Front of a mains-fed cabinet drive, 48 x 160 mm, 20,000 a year. Positions: mm left of the right edge / above the underside; depths from the front face.

- Shell: its edge lies 2.4 deep; its walls are 2.3 thick there and 2.4 at the windows. Above 154.3, from 7.3 to 48 from the right, it is cut back to 8.7 deep for the hinge. Windows in both side walls start 13 deep and run back at least 2.3, at heights 18.5 (12 high on the right, 7.6 on the left) and 120.5 (3.3 high). The panel must go on without tools.
- Signal socket 7.9 x 38.4 at 32.3/103.7, jack screws 47 apart upright.
- Encoder socket 12.8 x 7.8 at 32.5/67.5; 3 mm lamp at 43.5/57.5; power header 11.8 x 48.4 at 34/30.
- Display board, front face 8.5 deep, two screws at 39.6/140.6 and 12.4/140.6. Digits 30 x 8 at 26/150; five rubber keys, 3.4 x 4, 6.8 apart, at height 135.3.
- A hinged window, 1.5 thick, covers display and keys, 7.5 to 48 from the right, above 132. Its axis is 5.4 deep at 157.3. It must stay where it is left.
- A trim strip, 1.2 thick, is glued flush into the front: 1.5 to 4.3 from the right up to height 52, widening to 9 at 57, and 1.5 to 7.3 beside the hinged window. At the top it turns back over the shell, 2 to 6 from the right. Three 1.8 mm pegs on its back stand 5.25 from the right, at heights 65, 95 and 125.

Flame-retardant PC-ABS suits a panel next to mains parts and is tough enough for snaps. The plate is 2.4 mm thick, and 1.2 mm under the trim strip. The mould parts at its back, with a slide on each side for barbs and pivots.

- Four hooks reach back into the shell's windows. Each arm is 1.6 mm thick and bends about 0.6 mm over 10.6 mm: 1.5 x 1.6 x 0.6 / 10.6² = 1.3 % strain, which PC-ABS takes.
- Short lips inside the shell's side walls and floor locate the panel sideways and downward, with 0.2 mm of play. Upward the upper hooks locate it too: they are 2.8 mm wide in windows 3.3 mm high, and stop it after 0.25 mm.
- Behind the window the plate gives way to a hood 1.8 mm thick, set back to make room for the pane. It has openings for digits and keys, and two posts for the display board.
- The hinge block carries 3 mm pivots. A 4.2 mm collar at the root of each spreads the window's ears by 0.25 mm, and that friction holds it open.
- Socket openings leave about half a millimetre or more all round.

The part in CadQuery (millimetres):

```python
"""Front panel."""

import math
import cadquery as cq

DRIVE_W = 48
DRIVE_H = 160
DRIVE_D = 173
PANEL_T, SHELL_WALL, CORE_MEET_Y = 2.4, 1.8, 57  # the panel; the shell's wall at its rear; the depth at which that wall is thickest
UPPER_VENTS = ((13, 22), (24.5, 37), (39.5, 52.5))
UPPER_VENT_TOP = 151.7
UPPER_VENT_PITCH = 6.23
VENT_W = 3.3
BARB = 0.6
HOOK_Z, HOOK_W, HOOK_NOSE = (18.5, UPPER_VENT_TOP - 5 * UPPER_VENT_PITCH), (7, VENT_W - 0.5), 4.2  # the panel's hooks catch in vents
POWER_X = -40
CONTROL_X = -26
DSUB_AT, DSUB_PITCH, DSUB_SHELL = (-32.3, 103.7), 47.04, (7.9, 38.4, 6)  # D-sub shell B, IEC 60807-3
ENCODER_PORT_Z, LAMP_AT = 67.5, (-43.5, 57.5)  # IEEE 1394, six poles
HEADER_Z = 30
HEADER_PITCH = 5
HEADER_POLES = 9
HEADER_H = 11.8
FLAP_X = -7.5
FLAP_Z = 132
FLAP_T = 1.5
PIVOT_Y = 5.4
PIVOT_Z = 157.3
PIVOT_D = 3
PIVOT_COLLAR, EAR_SPREAD, EAR_INSET = 4.2, 0.25, 0.6  # a collar on each pivot spreads the flap's ears, and their friction holds it
STRIP_X, STRIP_BEND, STRIP_T, STRIP_PEGS = (-9, -4.3, -1.5), (57, 52), 1.2, (65, 95, 125)
STRIP_RETURN = (-6, -2, 7)  # it turns over the top: both edges, and how far back
HOOD_T = 1.8
KEY_ROW_Z = 135.3
KEY_PITCH = 6.8
KEY_CAP = (3.4, 4)
DIGITS_Z = 149.9
DIGITS = (30, 8, 4)  # five digits of 6.4 mm
DISPLAY_X = -26
DISPLAY_Y = 8.5
DISPLAY_SCREWS = ((-39.6, 140.6), (-12.4, 140.6))


def slope(degrees):
    return math.tan(math.radians(degrees))


def level(z):
    return cq.Workplane("XY", origin=(0, 0, z))


def side(x):
    """A plane across x, drawn in (y, z)."""
    return cq.Workplane("YZ", origin=(x, 0, 0))


def front(y):
    """A plane across y, drawn in (x, z); it looks toward -y."""
    return cq.Workplane("XZ", origin=(0, y, 0))


def block(x0, x1, y0, y1, z0, z1):
    return (
        cq.Workplane("XY")
        .box(abs(x1 - x0), abs(y1 - y0), abs(z1 - z0), centered=False)
        .translate((min(x0, x1), min(y0, y1), min(z0, z1)))
    )


def rounded(at, width, height, radius, y=0, depth=PANEL_T):
    """A plate with rounded corners, centred at (x, z), from y backward."""
    return front(y).center(*at).rect(width, height).extrude(-depth).edges("|Y").fillet(radius)


EARS_X = (-DRIVE_W, FLAP_X - EAR_INSET - FLAP_T)


def shell_wall(y):
    return SHELL_WALL + (DRIVE_D - CORE_MEET_Y - abs(y - CORE_MEET_Y)) * slope(0.5)


def strip_pocket(play=0):
    wide, narrow, edge = STRIP_X
    return (
        front(0)
        .polyline([
            (narrow - play, 0), (edge + play, 0), (edge + play, DRIVE_H), (FLAP_X + 0.2, DRIVE_H),
            (FLAP_X + 0.2, FLAP_Z - 0.3 + play), (wide - play, FLAP_Z - 0.3 + play),
            (wide - play, STRIP_BEND[0]), (narrow - play, STRIP_BEND[1]),
        ])
        .close()
        .extrude(-STRIP_T)
        .edges("|Y")
        .edges(cq.selectors.BoxSelector((-DRIVE_W, -1, STRIP_BEND[1] - 1), (1, PANEL_T, STRIP_BEND[0] + 1)))
        .fillet(3)
    )


KEYS = [(DISPLAY_X + k * KEY_PITCH, KEY_ROW_Z) for k in range(-2, 3)]
PEGS = [((STRIP_X[0] + STRIP_X[2]) / 2, z) for z in STRIP_PEGS]
HOOD_Y = PANEL_T + HOOD_T
HOOD_X, HINGE_Z = (EARS_X[0] + FLAP_T + 0.2, EARS_X[1] - 0.2), PIVOT_Z - PIVOT_COLLAR / 2 - 0.1
HEADER_L = HEADER_POLES * HEADER_PITCH + 3.4

inner = shell_wall(PANEL_T) + 0.2
panel = (
    rounded((-DRIVE_W / 2, DRIVE_H / 2), DRIVE_W, DRIVE_H, 1)
    .cut(block(-DRIVE_W, FLAP_X + 0.2, 0, PANEL_T, FLAP_Z + 1, DRIVE_H))
    .cut(block(-DRIVE_W, FLAP_X + 0.2, 0, FLAP_T, FLAP_Z - 0.2, DRIVE_H))  # the ledge that the flap shuts on
    .cut(strip_pocket(0.1))
    .cut(block(STRIP_RETURN[0] - 0.1, STRIP_RETURN[1] + 0.1, 0, PANEL_T, DRIVE_H - STRIP_T - 0.1, DRIVE_H))
)

# the hood behind the flap
hood = (
    block(inner - DRIVE_W, -inner - 2, PANEL_T, HOOD_Y, FLAP_Z - 1.5, 2 * PIVOT_Z - DRIVE_H - 0.4)
    .union(block(inner - DRIVE_W, HOOD_X[1] - 0.1, PANEL_T, HOOD_Y, DIGITS_Z, PIVOT_Z))
    .cut(rounded((DISPLAY_X, DIGITS_Z), DIGITS[0] + 1, DIGITS[1] + 1, 0.8, PANEL_T, HOOD_T))
    .cut(front(PANEL_T).pushPoints(KEYS).slot2D(KEY_CAP[1] + 0.5, KEY_CAP[0] + 0.5, 90).extrude(-HOOD_T))
)
hinge = (
    front(PANEL_T)
    .center(sum(HOOD_X) / 2, PIVOT_Z)
    .rect(HOOD_X[1] - HOOD_X[0], 2 * (PIVOT_Z - HINGE_Z))
    .extrude(2 * (PANEL_T - PIVOT_Y), taper=0.6)
)
hinge_hollow = (
    front(2 * PIVOT_Y - PANEL_T)
    .center(sum(HOOD_X) / 2, (HINGE_Z - 1 + PIVOT_Z) / 2)
    .rect(HOOD_X[1] - HOOD_X[0] - 4, PIVOT_Z - HINGE_Z + 1)
    .extrude(2 * PIVOT_Y - PANEL_T - HOOD_Y, taper=1)
)
panel = panel.union(hood).union(hinge).cut(hinge_hollow)

for x, way in zip(HOOD_X, (-1, 1)):
    for d, out in ((PIVOT_COLLAR, 0.2 + EAR_SPREAD), (PIVOT_D, FLAP_T + 0.2)):
        panel = panel.union(side(x - way * 0.5).center(PIVOT_Y, PIVOT_Z).circle(d / 2).extrude(way * (out + 0.5)))

for at in DISPLAY_SCREWS:
    panel = panel.union(front(HOOD_Y).center(*at).circle(2.3).extrude(HOOD_Y - DISPLAY_Y, taper=1))
    panel = panel.cut(front(DISPLAY_Y).center(*at).circle(1.8 / 2).extrude(DISPLAY_Y - PANEL_T, taper=0.6))

catch = UPPER_VENTS[0][0] + 0.05
for wall, way in ((0, -1), (-DRIVE_W, 1)):  # hooks and locating lips
    x = wall + way * (shell_wall(catch) + 0.1)
    ramp = [(x - way * (BARB + 0.1), catch + 0.6), (x + way * 0.9, catch + HOOK_NOSE)]
    for z, wide in zip(HOOK_Z, HOOK_W):
        arm = (
            front(PANEL_T)
            .center(x + way * 0.8, z)
            .rect(1.6, wide + 2)
            .extrude(PANEL_T - catch - HOOK_NOSE, taper=0.6)
        )
        barb = (
            level(z)
            .polyline([(x + way * 0.9, catch), (ramp[0][0], catch), *ramp])
            .close()
            .extrude(wide / 2, both=True)
        )
        # the ramp runs on to the arm's tip
        relief = (
            level(z)
            .polyline([*ramp, (ramp[0][0], ramp[1][1])])
            .close()
            .extrude(wide / 2 + 2, both=True)
        )
        panel = panel.union(arm).union(barb).cut(relief)
    panel = panel.union(block(wall + way * inner, wall + way * (inner + 1.4), PANEL_T, PANEL_T + 2.5, 76, 100))
panel = panel.union(block(-26, -8, PANEL_T, PANEL_T + 2.5, inner, inner + 1.4))

panel = (
    panel
    .cut(rounded(DSUB_AT, DSUB_SHELL[0] + 2.4, DSUB_SHELL[1] + 2.4, 1.5))
    .cut(front(0).center(*DSUB_AT).slot2D(DSUB_PITCH + 6.6, 6.6, 90).extrude(-PANEL_T))
    .cut(rounded((CONTROL_X - 6.5, ENCODER_PORT_Z), 14.4, 10, 0.8))
    .cut(rounded((CONTROL_X - 6.5, ENCODER_PORT_Z), 19.6, 5.6, 0.5))
    .cut(front(0).center(*LAMP_AT).circle(4.6 / 2).extrude(-PANEL_T))
    .cut(front(0).center(POWER_X + HEADER_H / 2, HEADER_Z).rect(HEADER_H + 1, HEADER_L + 1).extrude(-PANEL_T))
    .cut(front(0).pushPoints(PEGS).circle(2.1 / 2).extrude(-PANEL_T))
)

result = panel
```
